- Carries a 165 mm drive wheel on a gearmotor's shaft. Two per robot, 100 a year.
- Datum: the shaft's shoulder, lengths outwards.
- Shaft: 12 mm, 27 long, end tapped M4. Key 4 x 4 x 20 (DIN 6885) from 4 to 24, standing 1.5 mm out of the shaft. A screw with a 20 mm washer pulls the part against the shoulder.
- Wheel: 28 mm bore, 5 mm web with its inner face at 22, four M5 screws on a 42 mm circle, put in from outside.
- In the way: a plate with a 28 mm bore reaches out to 2; four 7 mm screw heads on a 35 mm circle reach out to 6.
- Torque up to 6 N·m, both ways.
- The wheel must run true and come off without disturbing the shaft.

Running true matters most, so bore, pilot and wheel face are turned in one chucking. The 27.94 mm pilot centres the wheel, and the screws only clamp it. The body is turned in a second chucking, then the keyway is broached.

The motor's screw heads leave a free circle of 35 − 7 = 28 mm. A 24 mm body passes them with 2 mm all round. The 58 mm flange starts at 13 mm, 7 mm beyond the heads, and is 9 mm thick, which gives each M5 thread eleven turns. Its outer face at 22 mm meets the web.

The hub is 28 mm long, 1 mm more than the shaft, so the washer clamps the hub and not the shaft's end.

At 6 N·m the key pushes with 6 / 0.006 = 1,000 N. On 1.5 x 16 mm that is 42 MPa, which 6061-T6 bears easily, so steel would only add weight.

The part in FreeCAD (millimetres):

```python
"""Wheel hub."""

import math
import FreeCAD as App
import Part
from FreeCAD import Vector

SHAFT_D = 12
KEY_W = 4
KEY_WAY = 1.8
HUB_D, HUB_L, FLANGE_D, FLANGE_AT, FLANGE_T = 24, 28, 58, 13, 9
WHEEL_BORE, WHEEL_PCD, LEAD_IN = 28, 42, 0.5
PILOT_D = WHEEL_BORE - 0.06


def ring(pcd):
    return [(pcd / 2 * math.cos(math.radians(a)), pcd / 2 * math.sin(math.radians(a))) for a in (45, 135, 225, 315)]


top = FLANGE_AT + FLANGE_T
half = [
    (SHAFT_D / 2, LEAD_IN), (SHAFT_D / 2 + LEAD_IN, 0),
    (HUB_D / 2 - LEAD_IN, 0), (HUB_D / 2, LEAD_IN),
    (HUB_D / 2, FLANGE_AT),
    (FLANGE_D / 2 - LEAD_IN, FLANGE_AT), (FLANGE_D / 2, FLANGE_AT + LEAD_IN),
    (FLANGE_D / 2, top - LEAD_IN), (FLANGE_D / 2 - LEAD_IN, top),
    (PILOT_D / 2, top),
    (PILOT_D / 2, HUB_L - LEAD_IN), (PILOT_D / 2 - LEAD_IN, HUB_L),
    (SHAFT_D / 2 + LEAD_IN, HUB_L), (SHAFT_D / 2, HUB_L - LEAD_IN),  # bore 12 H7
]
profile = Part.Face(Part.makePolygon([Vector(x, 0, z) for x, z in half + half[:1]]))
hub = profile.revolve(Vector(0, 0, 0), Vector(0, 0, 1), 360)

keyway = Part.makeBox(SHAFT_D / 2 + KEY_WAY, KEY_W, HUB_L, Vector(0, -KEY_W / 2, 0))  # keyway, DIN 6885
hub = hub.cut(keyway)
for x, y in ring(WHEEL_PCD):
    hub = hub.cut(Part.makeCylinder(5 / 2, HUB_L, Vector(x, y, 0)))  # tapped M5

result = hub
Part.show(result)
```
